This part is the standing axle of a full-width roller that bends a conveyor's belt.

- Axial places are from the middle.
- Its ends butt against two frame plates, 6 thick, with inner faces at ±300. An M8 × 25 screw comes through each plate on the axle's line.
- Two 6204-2RS C3 bearings (20 × 47 × 14) are held in the roller from 238 to 252 on each side. They need 0.5 of float each way, so that they are never squeezed endwise.
- Outside each bearing a loose spacer, bore 20.2, fills the room to the plate.
- The hubs leave a bore of 41 around the axle between the bearings.
- Load: the belt pulls with up to 1,730 N and turns 41°, so 2 × 1,730 × sin 20.5° = 1,212 N, 606 N a bearing, always in one direction.
- The bearings tolerate 0.16° of tilt.
- Dry hall, two shifts.
- 120 a year.

Tilt at the bearings sets the thickness. Each end bends the axle with 606 N × 55 mm = 33 N m. A bar 20 across throughout would tilt the bearings by about 0.29°. At 25 across between them the tilt is about 0.12°, within the limit. The weakest section, the 20 mm neck beside the shoulder, sees 33,300/785 = 42 N/mm².

The axle is turned from C45 and is 600 long, to fill the space between the plates. From 237.5 outward it is 19.99 across. The inner rings stand still under a load of fixed direction, so they can slide on without creeping. The shoulders at 237.5 stand 0.5 short of the bearings and give the float on that side.

Each end is tapped M8, 24 deep. The screw reaches 25 − 6 = 19 into it and can't bottom before it clamps. Zinc plating covers the rest, with seats and threads masked.

CAD program (build123d, mm):

```python
"""Roller axle."""

from build123d import *

HALF_W = 300  # to the frame plates' inner faces
PULLEY_L = 520
HUB_RECESS = 8
AXLE_D = 25
B6204 = (20, 28.6, 47, 14)  # bore, inner ring, outside, width
AXLE_PLAY, END_PLAY = 0.01, 0.5  # the 6204s' standing inner rings slide on g6 seats, and float this far each way
EDGE = 0.5
SHOULDER_R = 0.5
PITCH = {4: 0.7, 5: 0.8, 6: 1, 8: 1.25, 10: 1.5, 12: 1.75}
TAP_L, TAP_RUN_OUT = 24, 4  # blind threads, and the pitches drilled beyond them
HUB_X = PULLEY_L / 2 - HUB_RECESS
BEARING_X = HUB_X - B6204[3]


def turned(*points):
    """Half section of a round piece, from (diameter, z) or (diameter, z, corner radius)."""
    with BuildSketch(Plane.XZ) as section:
        Polygon(*[(d / 2, z) for d, z, *_ in points], align=None)
        for d, z, r in (p for p in points if len(p) == 3):
            fillet(section.vertices().sort_by_distance((d / 2, z, 0))[0], r)
    return section.sketch


def both_ends(half):
    """An outline that is drawn for +z, after its mirror image."""
    return [(d, -z, *r) for d, z, *r in half[::-1]] + half


def tapped_end(d, z, way):
    """Outline of a blind tapped hole in a shaft's end, from its countersunk mouth to the drill's point."""
    core, floor = core_hole(d)
    return [(d + 2 * EDGE, z), (d, z + way * EDGE), (d, z + way * TAP_L), (core, z + way * TAP_L), (core, z + way * floor), (0, z + way * (floor + 0.3 * core))]


def core_hole(d):
    """Tap drill, and its depth under a blind thread."""
    return round(d - PITCH[d], 1), TAP_L + TAP_RUN_OUT * PITCH[d]


half = HALF_W

seat, shoulder = B6204[0] - AXLE_PLAY, BEARING_X - END_PLAY
end = [(AXLE_D, shoulder - EDGE), (AXLE_D - 2 * EDGE, shoulder), (seat, shoulder, SHOULDER_R), (seat, half - EDGE), (seat - 2 * EDGE, half), *tapped_end(8, half, -1)]
with BuildPart() as bar:
    revolve(turned(*both_ends(end)), Axis.Z)

result = bar.part
```
